This part encloses a robot's wrist gears and bolts to the arm. Datum: output axis, heights from the output's end.

- Arm: face at y = 100, 170 wide. Six M8 at x ±74, heights 34, 78, 122; 8 mm dowels at x ±74, height 56.
- Output bearing: 130 outside, heights 26 to 42. Its retaining ring's eight M6, on a 145 circle, pull up to 88 kN.
- Gear: 118 across, above the bearing, in grease.
- Input axis: height 75, nearest point 38 off toward −x, turned 7.5° toward +x at the arm. Bearing cartridge 50 across, seated 90 along it, six M6 on 69. The other way: bearing 24 × 5 at 61, seal 25 × 7 at 72, end at 88.5.
- Cables: dry, in through the arm face, down a 56 mm pipe seated at 116. Cover at 146.
- Filler: closes the space between the retaining ring and the arm, on the housing's end at height 22. One M5 at x −71.5, y 56; 6 mm dowels at x ±54, y 87.

Peak output is 120 N m. Keep it light. 400 a year.

Grease and cables need two separate rooms, both wider than their openings. A sand casting in A356 with sand cores gives them at 400 a year without a die, and is light.

The mould parts at height 75, level with the input axis, so the walls draw with 1° both ways, and the small round boss draws from its middle. The nose has a radius of 89 mm; the sides are then milled to the arm's 170, which leaves 7 mm of wall.

The shoulder behind the output bearing is a full 7 mm wall. The ring's pull shears it with 88 kN / (π × 130 × 7) = 31 MPa. The floor between the rooms is 9 mm thick, and 13 under the pipe, so the M4 holes there end blind above the grease.

The cartridge's bore and the far bearing's bore are cut on one axis. The M8 threads are 16 mm deep, two diameters, because they are in aluminium. Both dowels lie toward the output, so the box fits only one way.

CAD program (FreeCAD, mm):

```python
"""Housing."""

import FreeCAD as App
import Part
from FreeCAD import Vector
import math

X, Y, Z = Vector(1, 0, 0), Vector(0, 1, 0), Vector(0, 0, 1)


def place(x, y, z, axis=Z, angle=0):
    return App.Placement(Vector(x, y, z), App.Rotation(axis, angle))


PITCH = {4: 0.7, 5: 0.8, 6: 1, 8: 1.25, 10: 1}  # M10 is the fine thread of the vent plug
DRILL_POINT = 140
EDGE = 0.5  # lead-in and broken edge
TIGHT = 0.02  # on the diameter of a press fit
DOWEL_SPARE = 2  # drilled beyond the end of a dowel
REAM_STOCK = 0.2
HOLE_EDGE = 0.3  # countersink at the mouth of a hole
GLAND = {1.5: (2, 1.15), 2: (2.7, 1.55)}  # O-ring cord: width and depth of its groove
BASE_Z = 22  # the housing's machined end
TOP_Z = 146
PINION_Z = 75
OFFSET = 38
SKEW = 7.5  # brings the motor inside the width of the arm
INPUT = place(0, 0, 0, Z, -SKEW) * place(-OFFSET, 0, PINION_Z, X, -90)
MAIN_OD = 130
MAIN_B = 16
MAIN_Z = 26
CLAMP_GAP = 0.2  # the retaining ring bears on the bearing's outer race, and stands this far off the housing's end
NOSE_OD = 24
NOSE_SEAL = (12, 25, 7)
RING_ORING = (133, 1.5)  # bore, cord
PIPE_ORING = (62, 2)
NOSE_R = 89  # at the parting, which lies level with the pinion
DRAFT = 1  # both ways from the parting
SHOULDER_R = 17
WIDTH = 170
FLAT_Y = 100
BOSS_D, BOSS_S, BOSS_BLEND, BOSS_ROUND = 34, -88.5, 4, 1
RECESS_R, RECESS_DEPTH = 70, 3.5
COVER_SCREWS = [(0, -63.5), (-60, 77.5), (60, 77.5)]
WALL, CORE_R = 7, 5
MAIN_SEAT_D, LIP_D = MAIN_OD + 0.02, 121  # the main bearing's seat, in the middle of H7, and its shoulder
CHAMBER_Z = MAIN_Z + MAIN_B + WALL  # the grease chamber's floor; the shoulder under it takes the pull of the ring's screws
DECK_Z, FLOOR_Z, LEDGE_Z = 103, 112, 135  # the chamber's ceiling, and the cable room
BACK_Y, POST_X, POST_Y = 92, 62, 72  # inside of the flat wall and of its corner posts
BLOCK_S, BLOCK_HALF = 64, 48  # the block that carries the bearing case
NECK_D, NECK_S, INNER_BOSS_S = 21, -69, -58  # behind the seal in the boss
HATCH_R, HATCH_Y = 50, 85  # opening under the cover; its back wall stands 6 off the bearing case's seat
WINDOW_W, WINDOW_Z = 84, 121  # cable window in the flat side
PAD_R, PAD_Y, PAD_Z, PAD_STOCK = 44, 63, 116, 2.5  # seat of the pipe and the saddles; their blind holes end 3.5 over the grease
SADDLES = [(-12, 55), (12, 55)]  # the arm's cables are tied to these, so that they twist in the pipe only
NIPPLE_AT, NIPPLE_POCKET = (45, PINION_Z), (17, 11)  # y and z on the pinion's side, facing the mesh; width and depth
PLUG_AT = (10, CHAMBER_Z + 8)  # on the other side, at the chamber's floor: while it is out, fresh grease drives the old across the gear and out
SEAT_S, SEAT_D, SEAT_BORE_S = 90, 83, 58  # skew seat of the bearing case, and the end of its bore
MOUNT_X, MOUNT_Z, MOUNT_STEP = 74, 78, 44  # six M8 holes for the arm
MOUNT_HOLES = [(x, MOUNT_Z + k * MOUNT_STEP) for x in (-MOUNT_X, MOUNT_X) for k in (-1, 0, 1)]
MOUNT_DOWELS = [(x, MOUNT_Z - MOUNT_STEP / 2) for x in (-MOUNT_X, MOUNT_X)]  # both toward the output, so the box fits one way only
MOUNT_THREAD, MOUNT_DOWEL, MOUNT_DOWEL_IN = 16, (8, 20), 13
RING_THREAD, CASE_THREAD, FILLER_THREAD, COVER_THREAD, PAD_THREAD = 14.5, 17, 11, 9, 7.1
RING_PCD = 145
RING_SCREWS = 8
FILLER_SCREW = (-71.5, 56)
FILLER_DOWELS, FILLER_DOWEL, FILLER_DOWEL_IN = [(-54, 87), (54, 87)], (6, 16), 9
PIPE_PILOT_D = 56
PIPE_PCD = 76
PIPE_SCREWS = 4
NOSE_SEAL_S = -79
CASE_D = 50
FOOT_S = 106
CASE_PCD, CASE_SCREWS = 69, 6  # these screws also hold the motor's adapter, and are reached through holes in its plate


def tan(degrees):
    return math.tan(math.radians(degrees))


def turned(section):
    """A lathe section of (diameter, z) corners, revolved about z."""
    points = [Vector(d / 2, 0, z) for d, z in section]
    return Part.Face(Part.makePolygon(points + points[:1])).revolve(Vector(), Z, 360)


def drill_depth(size, thread):
    """Full-diameter depth of the tap drill under a thread of that depth."""
    return thread + 2.5 * PITCH[size]


def point_length(d):
    return d / 2 / tan(DRILL_POINT / 2)


def tapped_hole(size, thread):
    """A metric thread down from the origin, with its countersink and its tap drill."""
    core, deep = size - PITCH[size], drill_depth(size, thread)
    return turned([(0, 0), (size + 2 * HOLE_EDGE, 0), (size, -HOLE_EDGE), (size, -thread), (core, -thread), (core, -deep), (0, -deep - point_length(core))])


def dowel_hole(d, depth):
    """A blind hole for a dowel that goes in so deep, reamed under size to hold it."""
    core, reamed, deep = d - REAM_STOCK, depth + DOWEL_SPARE / 2, depth + DOWEL_SPARE
    return turned([(0, 0), (d + 2 * HOLE_EDGE, 0), (d - TIGHT, -HOLE_EDGE), (d - TIGHT, -reamed), (core, -reamed), (core, -deep), (0, -deep - point_length(core))])


def gland_radii(oring):
    bore, cord = oring
    return (bore + cord - GLAND[cord][0]) / 2, (bore + cord + GLAND[cord][0]) / 2


def face_gland(oring, gap=0):
    """The groove for an O-ring in a face, down from the origin; shallower by the gap to the face that shuts it."""
    (inner, outer), deep = gland_radii(oring), GLAND[oring[1]][1] - gap
    return turned([(2 * inner, 0), (2 * outer, 0), (2 * outer, -deep), (2 * inner, -deep)])


def d_shape(radius, back, z, height):
    """Half a circle toward -y, run on straight to y = back, and raised from z."""
    arc = Part.Arc(Vector(-radius, 0, z), Vector(0, -radius, z), Vector(radius, 0, z)).toShape()
    sides = Part.makePolygon([Vector(radius, 0, z), Vector(radius, back, z), Vector(-radius, back, z), Vector(-radius, 0, z)])
    return Part.Face(Part.Wire([arc] + sides.Edges)).extrude(Vector(0, 0, height))


def upright_corners(shape):
    """The upright edges behind the half circle."""
    return [e for e in shape.Edges if e.BoundBox.ZLength > 1 and e.CenterOfMass.y > 1]


def level_edges(shape, *heights):
    return [e for e in shape.Edges if any(abs(e.CenterOfMass.z - z) < 1e-3 for z in heights)]


def put(shape, places):
    """A copy of the shape at each place."""
    return [shape.transformed(p.toMatrix()) for p in places]


def station(s, way=1):
    """The place across the pinion at station s, facing the motor (1) or the boss (-1)."""
    return INPUT * place(0, 0, s, Y, 0 if way > 0 else 180)


def side(way, at, depth=0):
    """The place (y, z) on the milled side toward -x or +x, facing out."""
    return place(way * (WIDTH / 2 - depth), at[0], at[1], Y, 90 * way)


def below(places, z):
    """Places (x, y) on a face that looks down."""
    return [place(x, y, z, X, 180) for x, y in places]


def above(places, z):
    """Places (x, y) on a face that looks up."""
    return [place(x, y, z) for x, y in places]


def bolt_circle(pcd, count, start=0):
    return [(pcd / 2 * math.cos(a), pcd / 2 * math.sin(a)) for a in (math.radians(start + 360 * k / count) for k in range(count))]


RING_HOLES = bolt_circle(RING_PCD, RING_SCREWS, 180 / RING_SCREWS)
PIPE_HOLES = bolt_circle(PIPE_PCD, PIPE_SCREWS, 180 / PIPE_SCREWS)
CASE_HOLES = bolt_circle(CASE_PCD, CASE_SCREWS)


def housing_skin():
    """The outside as it is moulded: drafted walls, the round shoulder and the blended boss."""
    corner = Vector(NOSE_R - (TOP_Z - PINION_Z) * tan(DRAFT), 0, TOP_Z)
    run = SHOULDER_R / tan((90 + DRAFT) / 2)  # from the corner to either end of the round
    on_top = corner - Vector(run, 0, 0)
    on_wall = corner + Vector(math.sin(math.radians(DRAFT)), 0, -math.cos(math.radians(DRAFT))) * run
    centre = on_top - Vector(0, 0, SHOULDER_R)
    middle = centre + (corner - centre).normalize() * SHOULDER_R
    outline = Part.makePolygon([on_top, Vector(0, 0, TOP_Z), Vector(0, 0, BASE_Z), Vector(NOSE_R - (PINION_Z - BASE_Z) * tan(DRAFT), 0, BASE_Z),
                                Vector(NOSE_R, 0, PINION_Z), on_wall])
    shoulder = Part.Arc(on_wall, middle, on_top).toShape()
    half = Part.Face(Part.Wire(outline.Edges + [shoulder]))
    nose = half.revolve(Vector(), Vector(0, 0, -1), 180)
    wall = half.extrude(Vector(0, FLAT_Y, 0))
    skin = nose.multiFuse([wall, wall.mirror(Vector(), X)]).removeSplitter()
    skin = skin.fuse(put(Part.makeCylinder(BOSS_D / 2, BOSS_D), [station(BOSS_S - 2 * BOSS_BLEND)])[0])
    boss = [f for f in skin.Faces if isinstance(f.Surface, Part.Cylinder) and f.CenterOfMass.y < 0][0]
    return skin.makeFillet(BOSS_BLEND, [e for e in boss.Edges if isinstance(e.Curve, Part.BSplineCurve)])


def grease_chamber():
    """The cored room for the gears, round the bearing block, the corner post and the bosses of the nose bearing and the nipple."""
    room = d_shape(WIDTH / 2 - WALL, BACK_Y, CHAMBER_Z, DECK_Z - CHAMBER_Z)
    room = room.cut(Part.makeBox(WIDTH, WIDTH, WIDTH, Vector(POST_X, POST_Y, 0)))
    block = Part.makeBox(WIDTH, WIDTH, WIDTH, Vector(BLOCK_HALF - OFFSET - WIDTH, BLOCK_S, 0))
    room = room.cut(block.rotated(Vector(), Z, -SKEW))
    room = room.makeFillet(CORE_R + 2, upright_corners(room))
    room = room.makeFillet(CORE_R, level_edges(room, CHAMBER_Z, DECK_Z))
    room = room.cut(put(Part.makeCylinder(BOSS_D / 2 + 1, BOSS_D), [station(INNER_BOSS_S, -1)])[0])
    d, depth = NIPPLE_POCKET
    boss = Part.makeCone((d + WALL) / 2, (d + WALL + 1.5 * depth) / 2, depth + 1)
    boss = boss.makeFillet(CORE_R, level_edges(boss, 0))
    room = room.cut(put(boss, [side(-1, NIPPLE_AT, depth + WALL)])[0])
    foot = [e for e in room.Edges if isinstance(e.Curve, Part.Circle) and abs(e.CenterOfMass.x + WIDTH / 2 - WALL) < 1e-3]
    return room.makeFillet(CORE_R - 2, foot)


def cable_room():
    """The cored, dry room under the cover, with its hatch and the raised seat on its floor."""
    hatch = d_shape(HATCH_R, HATCH_Y, FLOOR_Z, TOP_Z - FLOOR_Z)
    hatch = hatch.makeFillet(CORE_R + 2, upright_corners(hatch))
    hatch = hatch.makeFillet(CORE_R - 2, level_edges(hatch, FLOOR_Z))
    room = d_shape(WIDTH / 2 - WALL, POST_Y, FLOOR_Z, LEDGE_Z - FLOOR_Z)
    room = room.makeFillet(CORE_R + 2, upright_corners(room))
    room = room.makeFillet(CORE_R, level_edges(room, FLOOR_Z, LEDGE_Z))
    room = room.fuse(hatch).removeSplitter()
    pad = d_shape(PAD_R, PAD_Y, FLOOR_Z, PAD_Z + PAD_STOCK - FLOOR_Z)
    pad = pad.makeFillet(CORE_R, upright_corners(pad))
    room = room.cut(pad)
    foot = [e for e in level_edges(room, FLOOR_Z)
            if e.BoundBox.XMin > -PAD_R - 1 and e.BoundBox.XMax < PAD_R + 1 and e.BoundBox.YMax < PAD_Y + 1]
    return room.makeFillet(CORE_R - 2, foot)


housing = housing_skin()
housing = housing.common(Part.makeBox(WIDTH, 4 * FLAT_Y, 4 * TOP_Z, Vector(-WIDTH / 2, -2 * FLAT_Y, -2 * TOP_Z)))  # the milled sides
# the boss's milled face and its round edge
housing = housing.cut(put(Part.makeCylinder(BOSS_D / 2 + 1.5 * BOSS_BLEND, 3 * BOSS_BLEND), [station(BOSS_S, -1)])[0])
boss_centre = Part.Vertex(station(BOSS_S).Base)
boss_face = min(housing.Faces, key=lambda f: f.distToShape(boss_centre)[0])
housing = housing.makeFillet(BOSS_ROUND, boss_face.Edges)
cuts = [grease_chamber(), cable_room()]

# Output end: the main bearing's seat, the ring's screws, the filler's screw and dowels.
cuts.append(turned([(0, BASE_Z), (MAIN_SEAT_D + 2 * EDGE, BASE_Z), (MAIN_SEAT_D, BASE_Z + EDGE), (MAIN_SEAT_D, MAIN_Z + MAIN_B), (LIP_D, MAIN_Z + MAIN_B),
                    (LIP_D, CHAMBER_Z + 1), (0, CHAMBER_Z + 1)]))
cuts += put(face_gland(RING_ORING, CLAMP_GAP), below([(0, 0)], BASE_Z))
cuts += put(tapped_hole(6, RING_THREAD), below(RING_HOLES, BASE_Z))
cuts += put(tapped_hole(5, FILLER_THREAD), below([FILLER_SCREW], BASE_Z))
cuts += put(dowel_hole(FILLER_DOWEL[0], FILLER_DOWEL_IN), below(FILLER_DOWELS, BASE_Z))

# Cover end: the recess, the cable window, and the seat of the pipe and the saddles.
cuts.append(d_shape(RECESS_R, FLAT_Y, TOP_Z - RECESS_DEPTH, RECESS_DEPTH))
cuts.append(Part.makeBox(WINDOW_W, FLAT_Y, TOP_Z, Vector(-WINDOW_W / 2, POST_Y + CORE_R, WINDOW_Z)))
cuts += put(tapped_hole(4, COVER_THREAD), above(COVER_SCREWS, TOP_Z - RECESS_DEPTH))
cuts.append(d_shape(PAD_R + 1, PAD_Y + 1, PAD_Z, PAD_STOCK))
cuts.append(turned([(0, PAD_Z), (PIPE_PILOT_D + 2 * EDGE, PAD_Z), (PIPE_PILOT_D, PAD_Z - EDGE), (PIPE_PILOT_D, DECK_Z), (0, DECK_Z)]))
cuts += put(face_gland(PIPE_ORING), above([(0, 0)], PAD_Z))
cuts += put(tapped_hole(4, PAD_THREAD), above(PIPE_HOLES + SADDLES, PAD_Z))

# Milled sides: the grease nipple's pocket and the outlet
d, depth = NIPPLE_POCKET
cuts += put(turned([(0, 0), (d + 2 * EDGE, 0), (d, -EDGE), (d, -depth), (0, -depth)]), [side(-1, NIPPLE_AT)])
cuts += put(tapped_hole(6, WALL + 2), [side(-1, NIPPLE_AT, depth)])
cuts += put(tapped_hole(10, WALL + 2), [side(1, PLUG_AT)])

# Flat side: the face that is bolted to the arm
cuts += put(tapped_hole(8, MOUNT_THREAD), [place(x, FLAT_Y, z, X, -90) for x, z in MOUNT_HOLES])
cuts += put(dowel_hole(MOUNT_DOWEL[0], MOUNT_DOWEL_IN), [place(x, FLAT_Y, z, X, -90) for x, z in MOUNT_DOWELS])

# Input axis: the case's seat and bore, and in line with them the bores for the nose bearing and its seal.
cuts += put(turned([(0, FOOT_S), (SEAT_D, FOOT_S), (SEAT_D, SEAT_S), (CASE_D + 4 * EDGE, SEAT_S), (CASE_D, SEAT_S - 2 * EDGE),
                    (CASE_D, SEAT_BORE_S), (0, SEAT_BORE_S)]), [INPUT])
cuts += put(turned([(0, INNER_BOSS_S), (NOSE_OD + 2 * EDGE, INNER_BOSS_S), (NOSE_OD, INNER_BOSS_S - HOLE_EDGE), (NOSE_OD, NECK_S), (NECK_D, NECK_S),
                    (NECK_D, NOSE_SEAL_S + NOSE_SEAL[2]), (NOSE_SEAL[1], NOSE_SEAL_S + NOSE_SEAL[2]), (NOSE_SEAL[1], BOSS_S + EDGE),
                    (NOSE_SEAL[1] + 2 * EDGE, BOSS_S), (0, BOSS_S)]), [INPUT])
cuts += put(tapped_hole(6, CASE_THREAD), [station(SEAT_S) * place(x, y, 0) for x, y in CASE_HOLES])

for tool in cuts:
    housing = housing.cut(tool)

result = housing
Part.show(result)
```
